The dirt basket of a pool robot lifts out together with a hood on top. This part closes the basket, carries the hood and keeps the basket in place. Datum: middle of the rim's front edge; y rearward, z up, mm.
- Rim: polypropylene frame, 228 x 121 outside with corners of 5, 3 thick, to be joined for good. Downward its walls draw in by 4° at the sides, 1.5° in front and 15° behind.
- Hood: four posts for 2.9 tapping screws, ending at (±46, 46, 64) and (±56, 124.5, 74); screwed from below.
- Room under the hood: 182 x 94 at the rim with corners of 31, centred at y 65, drawing in by 8° a side, 61 high.
- It should add at least 0.35 litres to the basket.
- A fixed wall stands behind the basket: front face y 129.7 up to z -7, leaning rearward 1 in 3 above that; lower edge z -30. Hold there with at least 35 N, and let go by hand below 60 N.
- Air must escape as the robot sinks.
- 20,000 a year.

Welding to a PP frame calls for the same plastic, so the lid is moulded in PP. A 3 mm plate covers the rim, and a spigot 3 mm deep places it for the weld.

The room under the hood becomes a hollow crown, 176 x 88 mm at its foot and 58 mm high, which keeps 3 mm from the hood and adds 0.66 litres. Two 3 x 10 mm slots in its top let the air out at the highest point.

Two hollow towers behind the crown and two short ones on its roof rise to the hood's posts; the screws enter them from below.

Two tongues, 28 mm wide and 2.8 mm thick at the root, hang down behind the basket and snap 2.2 mm under the fixed wall. Over 33 mm that strains them 1.5 x 2.8 x 2.2 / 33² = 0.8%, which PP bears often. Each pushes with about 12 N on a 45° ramp; with friction of 0.3 that holds about 22 N, so 44 N for both. The real force is to be tested.

The part in build123d (millimetres):

```python
"""Basket lid. The brief's datum, the middle of the rim's front edge, lies at (0, -122, 166) here."""

import math
from functools import cache
from build123d import *

ADD, CUT = Mode.ADD, Mode.SUBTRACT
SIDES = (-1, 1)
WALL = 3
DRAFT = 1
DEEP_DRAFT = 0.55
CLEAR = {2.9: 3.3, 3.5: 3.9, 4.2: 4.6}
AXLE_Z = 90
DECK_R = 76
DECK_Z = AXLE_Z + DECK_R
FACE_Y, FACE_LEAN = 13, 1 / 3  # the housing's face behind the basket, at the rim's height, and its lean; the fixed wall's front lies 3 mm before it
TOWER_Z = 232
GRILLE_Z = 136
GRILLE_KNEE_Z = 159
HOOD_SCREWS = [(s * x, y, z) for s in SIDES for x, y, z in ((46, -76, 230), (56, 2.5, 240))]
BASKET_X = 114
BASKET_FRONT = -122
BASKET_REAR = -1
BASKET_WALL = 3
BASKET_CORNER = 5
SIDE_TAPER, FRONT_TAPER, REAR_TAPER = 4, 1.5, 15
CROWN_Y, CROWN, CROWN_CORNER, CROWN_SLOPE, LID_VENT_X, LID_VENT = -57, (176, 88, 58), 28, 8, 24, (3, 10)
EAR_X, EAR_W, EAR_Y = 71, 48, 7
CATCH_X, CATCH_W, CATCH_T, CATCH_TAPER, CATCH_PLAY, CATCH_BITE, CATCH_END = 79, 28, 2.8, 4, 0.4, 2.2, 126  # two tongues of the lid snap under the fixed wall


def lean(height, angle=DRAFT):
    return abs(height) * math.tan(math.radians(angle))


def raised(points, by):
    return [(x, y, z + by) for x, y, z in points]


def boss(at, d, h, draft=DRAFT, mode=ADD):
    """Round, d at its root and drawn in by the draft; a negative h grows downward."""
    how = dict(align=(Align.CENTER, Align.CENTER, Align.MIN), rotation=(0 if h > 0 else 180, 0, 0), mode=mode)
    with Locations(*at):
        if draft:
            Cone(d / 2, d / 2 - lean(h, draft), abs(h), **how)
        else:
            Cylinder(d / 2, abs(h), **how)


def bore(at, d, h, draft=0):
    boss(at, d, h, draft, CUT)


def pad(at, w, l, h, r=0, draft=DRAFT, mode=ADD):
    """Oblong, w by l at its root with corners r, and drawn in by the draft."""
    with BuildSketch(mode=Mode.PRIVATE) as plan:
        RectangleRounded(w, l, r) if r else Rectangle(w, l)
    block = extrude(plan.sketch, amount=abs(h), taper=draft, mode=Mode.PRIVATE)
    with Locations(*at):
        add(block, rotation=(0 if h > 0 else 180, 0, 0), mode=mode)


def pocket(at, w, l, h, r=0, draft=DRAFT):
    pad(at, w, l, h, r, draft, CUT)


def outline(points, plane=Plane.XY, r=0):
    """A closed polygon as a face that looks along the plane's Z."""
    turn = sum(a[0] * b[1] - a[1] * b[0] for a, b in zip(points, [*points[1:], points[0]]))
    with BuildSketch(plane, mode=Mode.PRIVATE) as plan:
        Polygon(*[p[:2] for p in (points if turn > 0 else points[::-1])], align=None)
        if r:
            fillet(plan.vertices(), r)
    return plan.sketch


def mirrored(half):
    return [*half, *[(-x, *rest) for x, *rest in reversed(half)]]


def face_y(z):
    return FACE_Y + (z - DECK_Z) * FACE_LEAN


def grille_line(back=0):
    """The fixed wall's front, from its foot upward, as y and z."""
    knee = face_y(GRILLE_KNEE_Z) - WALL
    return [(y + back, z) for y, z in ((knee, GRILLE_Z), (knee, GRILLE_KNEE_Z), (face_y(TOWER_Z) - WALL, TOWER_Z))]


def basket_walls(z, inset=0):
    """At a height: the x of the right wall, and the y of the front and the rear one."""
    less = lambda taper: inset / math.cos(math.radians(taper)) + (DECK_Z - z) * lean(1, taper)
    return BASKET_X - less(SIDE_TAPER), BASKET_FRONT + less(FRONT_TAPER), BASKET_REAR - less(REAR_TAPER)


def basket_size(z, inset=0):
    """At a height: the y of the middle, the width and the length."""
    x, front, rear = basket_walls(z, inset)
    return (front + rear) / 2, 2 * x, rear - front


def side_figure(heights, margin):
    """A trapezium on a side wall that keeps this margin from the front and the rear, as y and z."""
    return [(basket_walls(z, margin)[wall], z) for wall, order in ((2, heights), (1, heights[::-1])) for z in order]


def basket_body(inset, *heights):
    with BuildPart(mode=Mode.PRIVATE) as body:
        extrude(outline(side_figure(heights, inset), Plane.YZ), amount=2 * BASKET_X, both=True)
        extrude(outline(mirrored([(basket_walls(z, inset)[0], z) for z in heights]), Plane.XZ), amount=2 * BASKET_X, both=True, mode=Mode.INTERSECT)
        fillet(body.edges().filter_by(Plane.XY, reverse=True), BASKET_CORNER - inset)
    return body.part


def catch_line():
    """A tongue's rear face, as y and z: down from its root, over the ramp that holds, the nose and the lead-in."""
    foot = grille_line()[0][0]
    nose, under = foot + CATCH_BITE, GRILLE_Z - CATCH_PLAY * math.sqrt(2)
    return [(EAR_Y - lean(DECK_Z - GRILLE_Z, DEEP_DRAFT), DECK_Z), (EAR_Y, under + foot - EAR_Y), (nose, under - CATCH_BITE), (nose - 0.1, under - CATCH_BITE - 1), (EAR_Y - 0.4, CATCH_END)]


def catch_taper(reach, mode=ADD):
    """The tongues' width, which narrows downward, so far to the front and the rear."""
    for s in SIDES:
        pad([(s * CATCH_X, EAR_Y, DECK_Z)], CATCH_W, 2 * reach, CATCH_END - DECK_Z, 0, CATCH_TAPER, mode)


def crown(inset, mode=ADD):
    wide, long, high = CROWN
    pad([(0, CROWN_Y, DECK_Z)], wide - 2 * inset, long - 2 * inset, high - inset, CROWN_CORNER - inset, CROWN_SLOPE, mode)


def screw_towers(d, under, mode=ADD):
    for x, y, z in raised(HOOD_SCREWS, -under):
        boss([(x, y, z)], d, DECK_Z - z, -DEEP_DRAFT, mode)


@cache
def make_basket_lid():
    middle, wide, long = basket_size(DECK_Z)
    root = catch_line()[0][0]
    with BuildPart() as tongue:
        extrude(outline([*catch_line(), (root - CATCH_T + 1, CATCH_END), (root - CATCH_T, DECK_Z)], Plane.YZ), amount=BASKET_X, both=True)
        with BuildPart(mode=Mode.INTERSECT):
            catch_taper(12)
    with BuildPart() as lid:
        pad([(0, middle, DECK_Z)], wide, long, BASKET_WALL, BASKET_CORNER)
        pad([(s * EAR_X, root - 8, DECK_Z) for s in SIDES], EAR_W, 16, BASKET_WALL, 1)
        add(basket_body(BASKET_WALL + 0.15, DECK_Z - 3, DECK_Z))  # the spigot
        pocket([(0, middle, DECK_Z)], wide - 11.4, long - 11.4, -3, 1, -DRAFT)
        add(tongue.part)
        crown(0)
        screw_towers(11.4, 0)
        crown(BASKET_WALL - 0.4, CUT)
        screw_towers(7.4, 2.5, CUT)
        bore(HOOD_SCREWS, CLEAR[2.9], -3)
        pocket([(s * LID_VENT_X, CROWN_Y, DECK_Z + CROWN[2]) for s in SIDES], *LID_VENT, -BASKET_WALL, 1.4, 0)  # the basket's air leaves here
    return lid.part


result = make_basket_lid()
```
